The upper back of a toy robot is open and needs a cover, 200,000 a year. The clockwork below should stay in view, because people like to watch it run.

Take x from the centre plane, z up from the clockwork's shafts. Side plates fill x 4.0 to 4.8 mm on both sides, and their rear edges run from z 6.6 to 26.8. On each edge one tab stands out from z 11.5 to 19.2, with a hook 0.4 mm high at its top and at its bottom, 0.8 mm behind the edge. The clockwork's case is 8.0 mm wide, and its top is at z 7.4.

The cover is fitted by hand from one side while the other side plate is still off. It only has to stay on when the toy is handled or dropped; the toy weighs 8 g.

With one side plate still off, the cover can be pushed in sideways under the hooks. It is therefore a flat piece with one notch in each side, die-cut from 0.8 mm polypropylene to suit the 0.8 mm gap.

Each notch runs from z 11.5 to 19.2 and takes a tab. There the cover is 8.0 mm wide; above and below it is 12.6 mm wide and lies behind the hooks at both ends of the tab. The second side plate then locks it, so a drop can't shake it off.

The middle of the lower edge stops at z 7.4, level with the top of the clockwork's case, and leaves the works in view. On each side a short ear runs down to z 6.2 and covers the lower end of the side plate's edge. The top is at z 26.8, flush with the end of those edges.

The part in OpenSCAD (millimetres):

```openscad
// Back plate, drawn lying flat: X is the brief's x, Y is the brief's z, and the sheet's middle plane is at Z = 0.

$fn = 96;

SHEET = 0.8;
CASE_TOP = 7.4;
CASE_SIDE = 4.0;
BACK_TAB = [11.5, 19.2];
PLATE_HALF = 6.3;
BACK_TOP = 26.8;
BACK_BOTTOM = 6.2;

// A symmetric outline from its half.
function whole(half) = concat(
    half,
    [for (i = [len(half) - 1 : -1 : 0]) [-half[i][0], half[i][1], half[i][2]]]
);

function unit(v) = v / norm(v);
function xy(c) = [c[0], c[1]];

// The arc that rounds a square corner p between its neighbours a and b.
function corner_arc(a, p, b, r) =
    let (u = unit(a - p), v = unit(b - p), steps = $fn / 4)
    [for (i = [0 : steps])
        let (t = 90 * i / steps)
        p + r * (u * (1 - sin(t)) + v * (1 - cos(t)))];

// A face from square corners, each [x, y, radius]; radius 0 stays sharp.
module rounded(corners) {
    n = len(corners);
    polygon([
        for (i = [0 : n - 1])
            let (
                a = xy(corners[(i + n - 1) % n]),
                p = xy(corners[i]),
                b = xy(corners[(i + 1) % n]),
                r = corners[i][2]
            )
            each (r > 0 ? corner_arc(a, p, b, r) : [p])
    ]);
}

linear_extrude(height = SHEET, center = true)
    rounded(whole([
        [CASE_SIDE, CASE_TOP, 0.5],
        [CASE_SIDE, BACK_BOTTOM, 0.5],
        [PLATE_HALF, BACK_BOTTOM, 1.2],
        [PLATE_HALF, BACK_TAB[0], 0.9],
        [CASE_SIDE, BACK_TAB[0], 0],
        [CASE_SIDE, BACK_TAB[1], 0],
        [PLATE_HALF, BACK_TAB[1], 0.9],
        [PLATE_HALF, BACK_TOP, 1.1]
    ]));
```
